Two power leads, each 5 mm in diameter, leave a drone's sealed hub through the open end of a round arm sleeve with a 49 mm bore. The sleeve must be stopped up there, so that dust and damp drawn along the arm don't reach the electrics. Seen along the sleeve's axis, one lead runs 11 mm to one side and 8.5 mm up, the other 11 mm to the other side and 8.5 mm down. There is vibration but no load, and the stopper must come out by hand when the leads are changed. We need 200 a year.

Nothing here carries load, so a soft disc can seal by its own squeeze, with no glue or clamp. I cut it by laser from closed-cell foam, which doesn't soak up water.

The disc is 52 mm across for a 49 mm bore. Pressed in, it shrinks by about 6%, which holds it against vibration and still lets it be pulled out. The rim stays pressed to the bore, but a disc this thin doesn't stay flat: it bows from a squeeze of about 1% if its rim can tilt, and of about 4% if it can't. So the squeeze can't be relied on to close the two holes, which at the leads' own 5 mm might let dust and damp past. I made them 4.5 mm, a tenth less, so that they grip the leads by themselves. They are cut at the leads' own positions, 11 mm across and 8.5 mm up or down from the centre, so neither lead is bent. The disc is 5 mm thick.

The part in build123d (millimetres):

```python
"""Power bung."""

from build123d import *

TUBE_RISE = 29  # the sleeve's axis lies this far under the arm's middle
BUNG_D = 52
BUNG_THICK = 5
BUS_THICK = 2
BUS_Z = (-43, -27)  # undersides of the hub's minus and plus busbars, from the arm's middle; they set the leads' heights
LUG_SIDE = 11
ARM_LUG = (5.3, 10, 1.2, 7, 20)
FUSE_BLADE = 1
ARM_LEAD_D = 5
LEAD_GRIP = 0.5  # the holes are this much smaller than the leads, as the disc may bow and not close them
CUT = Mode.SUBTRACT
ARM_LEADS = ((LUG_SIDE, BUS_Z[1] + BUS_THICK + FUSE_BLADE + ARM_LUG[3] / 2), (-LUG_SIDE, BUS_Z[0] + BUS_THICK + ARM_LUG[3] / 2))  # plus and minus
holes = [(y, z + TUBE_RISE) for y, z in ARM_LEADS]
hole_d = ARM_LEAD_D - LEAD_GRIP

with BuildPart() as bung:
    with BuildSketch():
        Circle(BUNG_D / 2)
        with Locations(*holes):
            Circle(hole_d / 2, mode=CUT)
    extrude(amount=BUNG_THICK)

result = bung.part
```
